Air and vapour leave the oven's vacuum chamber through a port high in its back wall. Please design the rigid line from there to the vacuum hose.

Take the port's centre on the wall's inner face as datum. The wall is 2.5 mm thick, stainless 304, with a 10.1 mm hole; the joint must be vacuum-tight and nothing should stand into the chamber. Rock wool covers the back as far as 72.5 mm behind the datum, and the rear cover stands at 134 mm.

The hose is silicone, 8 mm bore and 16 mm outside, good for 200 °C. It comes up vertically, centred 102 mm behind the datum, and needs 19 mm of straight end to grip, from 343 to 362 mm below the port. A wiring loom will be tied to the line.

The chamber wall may reach 300 °C. The pump draws 4 m³/h, so keep the clear bore at 7.5 mm or more throughout. We need 2,000 a year, one per oven.

The hose would not survive next to a wall at 300 °C, so the line has to cross the insulation in metal and cool down before the hose begins. A single bent tube does that with only one weld to leak, at the wall.

I use 304 tube, 10 mm outside with a 1 mm wall. The bore of 8 mm keeps above the 7.5 mm asked, and the hose stretches from 8 to 10 mm for a tight grip. Stainless conducts heat poorly, and the thin wall leaves only about 28 mm² of metal to carry it. The long leg down, 362 mm, gives the heat off to the air behind the wool.

The tube starts flush with the inside of the chamber, runs back 102 mm and turns down through one bend of 25 mm radius. The bend begins 77 mm behind the datum, so it lies wholly outside the wool. The radius is 2.5 times the tube's diameter, gentle enough to keep the bore open. After welding it is passivated.

The part in FreeCAD (millimetres):

```python
"""Suction stub."""

import FreeCAD as App
import Part
from FreeCAD import Vector

AXIS_Z = 427
ROOM_D = 300
RIM = 10
BACK_Y = ROOM_D - RIM
VALVE = (-162, 88)
CAP_END = 29
ELBOW_RISE = 14
SUCTION_X = VALVE[0] + CAP_END + ELBOW_RISE
LINE_D = 10
TUBE_WALL = 1
STUB_Y, STUB_END, STUB_BEND = 392, 165, 25  # the chamber's stubs turn down behind the wool, and end where it is cool
SUCTION_PORT = (SUCTION_X, 100)


def stub_way(port):
    """From the inside of the chamber's back."""
    return [Vector(0, 0, 0), Vector(0, STUB_Y - BACK_Y, 0), Vector(0, STUB_Y - BACK_Y, STUB_END - AXIS_Z - port[1])]


def ring(centre, normal):
    """The tube's cross-section."""
    outer = Part.Face(Part.Wire(Part.makeCircle(d / 2, centre, normal)))
    inner = Part.Face(Part.Wire(Part.makeCircle(bore / 2, centre, normal)))
    return outer.cut(inner).Faces[0]


bore = LINE_D - 2 * TUBE_WALL
d = LINE_D
bend = STUB_BEND
corners = stub_way(SUCTION_PORT)

bend_start = corners[1] - Vector(0, bend, 0)
bend_end = corners[1] - Vector(0, 0, bend)
bend_centre = bend_start - Vector(0, 0, bend)

back = ring(corners[0], Vector(0, 1, 0)).extrude(bend_start - corners[0])
elbow = ring(bend_start, Vector(0, 1, 0)).revolve(bend_centre, Vector(-1, 0, 0), 90)
down = ring(bend_end, Vector(0, 0, -1)).extrude(corners[2] - bend_end)

result = back.multiFuse([elbow, down]).removeSplitter()
Part.show(result)
```
